The feed shaft of a drill press turns the pull of the handles into 700 N on a rack (module 1.5, 20 degrees).

Datum is the rack's middle, plus toward the handles. The rack's reference line is 9.5 mm from the shaft's axis. The housing has a 22 mm bore from +36.5 to -13 mm and a 14 mm bore from there to -32 mm; the shaft goes in from the plus side. The handles' hub has a 14 mm socket, starts at +36.7 mm and is held by a 4 mm cross pin at +48 mm. On the minus side a spiral spring of 0.6 x 10 mm strip lies from -33 to -43 mm, and its straight inner end, reaching 4 mm past the axis, must turn with the shaft. Beyond it two M8 nuts, from -45 to -59 mm, keep a cap in place. 5,000 a year.

A small pinion keeps the handles light, so I take 12 teeth: 9 mm of working radius, and 6.3 N m at 700 N. That few teeth would be undercut, and a profile shift of 0.3 cures it. The tips then measure 21.9 mm and still pass through the 22 mm bore, so teeth and shaft can be one piece of C45, turned and hobbed.

The toothed length is 18 mm. Beside it a 21.95 mm journal runs in the large bore near the hub, and the rest is 13.95 mm for the small bore and the hub's socket. A hole is reamed for the cross pin; 6.3 N m shears the pin with 36 N/mm².

On the spring's side the shaft steps down to 10 mm and then to an M8 thread. A 0.8 mm slit, sawn from the end to -33 mm, takes the spring's strip and needs no screw.

The part in build123d (millimetres):

```python
"""Pinion shaft. Along z; the teeth are centred on the origin. The slit takes the spring's tang."""

from math import acos, cos, degrees, pi, radians, sin, tan
from build123d import *

Y = Vector(0, 1, 0)
Z = Vector(0, 0, 1)
CUT = Mode.SUBTRACT
SIDES = (-1, 1)
PLAY = 0.05  # running fits, off the shaft
MODULE, PINION_TEETH, PINION_SHIFT, BACKLASH, PRESSURE_ANGLE = 1.5, 12, 0.3, 0.1, 20
PINION_HALF = 9
PITCH_R = MODULE * PINION_TEETH / 2
TIP_R = PITCH_R + MODULE * (1 + PINION_SHIFT)
JOURNAL_D, PINION_END_D, ARBOR_D = 22, 14, 10
ARBOR_THREAD, ARBOR_RELIEF_D, ARBOR_RELIEF_W, ARBOR_SLIT, JOURNAL_Y, HUB_PIN_D = 8, 6.4, 2, 0.8, 21, 4
HUB_Y = 36.7
HUB_D = 24
HUB_PIN_Y = 48
HUB_STUB_Y = 58
SHAFT_END_Y = -61
SPIRAL_Y = -33
HOOK_ANGLE = -45
ARBOR_END_Y = -40


def level(z):
    """Plan view at a height: (x, y), facing up."""
    return Plane.XY.offset(z)


def polar(radius, angle):
    return radius * cos(radians(angle)), radius * sin(radians(angle))


def outline(plane, *corners):
    """A polygon; a corner's third number rounds it."""
    with BuildSketch(plane) as sketch:
        with BuildLine():
            Polyline(*[c[:2] for c in corners], close=True)
        make_face()
        for u, v, radius in (c for c in corners if len(c) == 3 and c[2]):
            fillet(sketch.vertices().sort_by_distance((u, v, 0))[0], radius)
    return sketch.sketch


def panel(plane, u0, u1, v0, v1, radius=0):
    return outline(plane, (u0, v0, radius), (u1, v0, radius), (u1, v1, radius), (u0, v1, radius))


def disc(at, way, d):
    with BuildSketch(Plane(at, z_dir=way)) as sketch:
        Circle(d / 2)
    return sketch.sketch


def boss(at, way, d, length, draft=0):
    extrude(disc(at, way, d), length, taper=draft)


def bore(at, way, d, depth):
    bores([at], way, d, depth)


def bores(places, way, d, depth):
    extrude([disc(at, way, d).face() for at in places], depth, mode=CUT)


def turned(*profile, at=(0, 0, 0), way=Z, mode=Mode.ADD):
    """Revolves (radius, height) corners about an axis."""
    frame = Plane(at, z_dir=way)
    revolve(outline(Plane(at, x_dir=frame.x_dir, z_dir=-frame.y_dir), *profile), Axis(at, way), mode=mode)


def ring(inside, outside, height):
    with BuildPart() as piece:
        boss((0, 0, 0), Z, outside, height)
        bore((0, 0, 0), Z, inside, height)
    return piece.part


def pinion_section(z):
    """Involute teeth, with a gap on +x."""
    alpha = radians(PRESSURE_ANGLE)
    base, root, tip = PITCH_R * cos(alpha), PITCH_R - MODULE * (1.25 - PINION_SHIFT), TIP_R
    thickness = MODULE * (pi / 2 + 2 * PINION_SHIFT * tan(alpha)) - BACKLASH
    radii = [base + (tip - base) * share for share in (0, 0.1, 0.3, 0.6, 1)]
    flank = [(r, degrees(thickness / (2 * PITCH_R) + tan(alpha) - alpha - tan(acos(base / r)) + acos(base / r))) for r in radii]
    foot, crest, step = flank[0][1], flank[-1][1], 360 / PINION_TEETH
    with BuildSketch(level(z)) as sketch:
        with BuildLine():
            for middle in ((k + 0.5) * step for k in range(PINION_TEETH)):
                for s in SIDES:
                    Line(polar(root, middle + s * foot), polar(base, middle + s * foot))
                    Spline(*[polar(r, middle + s * half) for r, half in flank])
                CenterArc((0, 0), tip, middle - crest, 2 * crest)
                CenterArc((0, 0), root, middle + foot, step - 2 * foot)
        make_face()
    return sketch.sketch


def pinion_ends():
    """The turned faces on both sides of the teeth, each from its end: the spring's side, then the hub's."""
    stud, arbor, small, large, shoulder = ARBOR_THREAD / 2, ARBOR_D / 2, (PINION_END_D - PLAY) / 2, (JOURNAL_D - PLAY) / 2, SPIRAL_Y + 0.5
    return ([(stud - 0.8, SHAFT_END_Y), (stud, SHAFT_END_Y + 0.8), (stud, ARBOR_END_Y), (arbor, ARBOR_END_Y), (arbor, shoulder), (small - 0.5, shoulder), (small, shoulder + 0.5)],
            [(small - 0.5, HUB_STUB_Y), (small, HUB_STUB_Y - 0.5), (small, HUB_Y), (large, HUB_Y), (large, JOURNAL_Y + 1), (large - 0.3, JOURNAL_Y), (small, JOURNAL_Y)])


spring_end, hub_end = pinion_ends()
with BuildPart() as shaft:
    turned((0, SHAFT_END_Y), *spring_end, *reversed(hub_end), (0, HUB_STUB_Y))
    with Locations((0, 0, ARBOR_END_Y - ARBOR_RELIEF_W)):
        add(ring(ARBOR_RELIEF_D, ARBOR_D, ARBOR_RELIEF_W), mode=CUT)
    extrude(pinion_section(-PINION_HALF), 2 * PINION_HALF)
    extrude(panel(level(SHAFT_END_Y).rotated((0, 0, -HOOK_ANGLE)), -ARBOR_D, ARBOR_D, -ARBOR_SLIT / 2, ARBOR_SLIT / 2), SPIRAL_Y - SHAFT_END_Y, mode=CUT)
    bore((0, -HUB_D, HUB_PIN_Y), Y, HUB_PIN_D, 2 * HUB_D)

result = shaft.part
```
